Each lift screw of a delivery robot stands on two angular contact bearings, 12 x 32 x 10 mm, stacked. Design their housing.

It sits on a 3 mm steel floor plate with a 32.4 mm hole for the screw and four 6 mm holes on a 44 mm circle, for M5 screws from below. The plate is welded, so the hole may be up to 0.5 mm out of line with the tube's guide above. The screw's axis must be set to that guide before the housing is fixed.

The lower bearing's underside is 5 mm above the plate. Below it, a nut measuring 21 mm across its corners turns with the screw. The lift nut, 44 mm wide, comes down to 30 mm above the plate. The load is mostly downward, 530 N with an even load and up to 1 kN; a small upward pull must also be held. Indoor use, 480 a year.

A bearing seat, a shoulder and a spigot share one axis, so the block is turned from 6061-T6 bar. The seat and its circlip groove are cut in one set-up.

The body is 54 mm across and 29 mm tall, 1 mm below the lift nut's lowest point. The 32 mm H7 seat begins 5 mm up. Below it the bore narrows to 27 mm, which lets the turning nut through and leaves a 2.5 mm shoulder under the outer ring. At 1 kN that shoulder sees 1,000 / 232 mm² = 4.3 MPa. A groove for a 32 mm circlip above the bearings holds them against the upward pull.

A 31.4 mm spigot, 2.5 mm long, enters the plate's hole with 0.5 mm all round. The block can thus slide into line with the guide before its four screws are tightened. Those M5 threads are blind, 11 mm deep, and leave 3.5 mm of wall to the bearing seat.

The model, in CadQuery:

```python
"""Bearing block."""

import cadquery as cq

PLATE_T = 3
FLOOR_Z = 55
FLOOR_TOP = FLOOR_Z + PLATE_T
BLOCK_D = 54
BLOCK_PCD = 44
BLOCK_SPIGOT = 31.4
BEARING_Z = 63
BLOCK_H, BLOCK_SEAT = 29, BEARING_Z - FLOOR_TOP
BEARING_BLOCK = [(BLOCK_SPIGOT / 2 - 0.5, -2.5), (BLOCK_SPIGOT / 2, -2), (BLOCK_SPIGOT / 2, 0), (BLOCK_D / 2 - 0.5, 0), (BLOCK_D / 2, 0.5),
                 (BLOCK_D / 2, BLOCK_H - 0.5), (BLOCK_D / 2 - 0.5, BLOCK_H)]
BEARING_BLOCK_BORE = [(13.5, -2.5), (13.5, BLOCK_SEAT), (16, BLOCK_SEAT), (16, BLOCK_H - 0.5), (16.5, BLOCK_H)]  # 7201 seat, 32 H7
BLOCK_GROOVE = (33.7, BLOCK_SEAT + 20, BLOCK_SEAT + 21.3)  # DIN 472


def blind_taps(d, drill, pitch, depth):
    """Tapped holes that go into the underside, with their tap drill three pitches deeper."""
    places = cq.Workplane("XY").polarArray(BLOCK_PCD / 2, 45, 360, 4)
    return places.circle(d / 2).extrude(depth).union(places.circle(drill / 2).extrude(depth + 3 * pitch, combine=False))


groove_d, groove_z0, groove_z1 = BLOCK_GROOVE
groove = cq.Workplane("XY", origin=(0, 0, groove_z0)).circle(groove_d / 2).extrude(groove_z1 - groove_z0)

housing = (
    cq.Workplane("XZ")
    .polyline(BEARING_BLOCK + BEARING_BLOCK_BORE[::-1])
    .close()
    .revolve(360, (0, 0, 0), (0, 1, 0))
    .cut(groove)
    .cut(blind_taps(5, 4.2, 0.8, 11))
)

result = housing
```
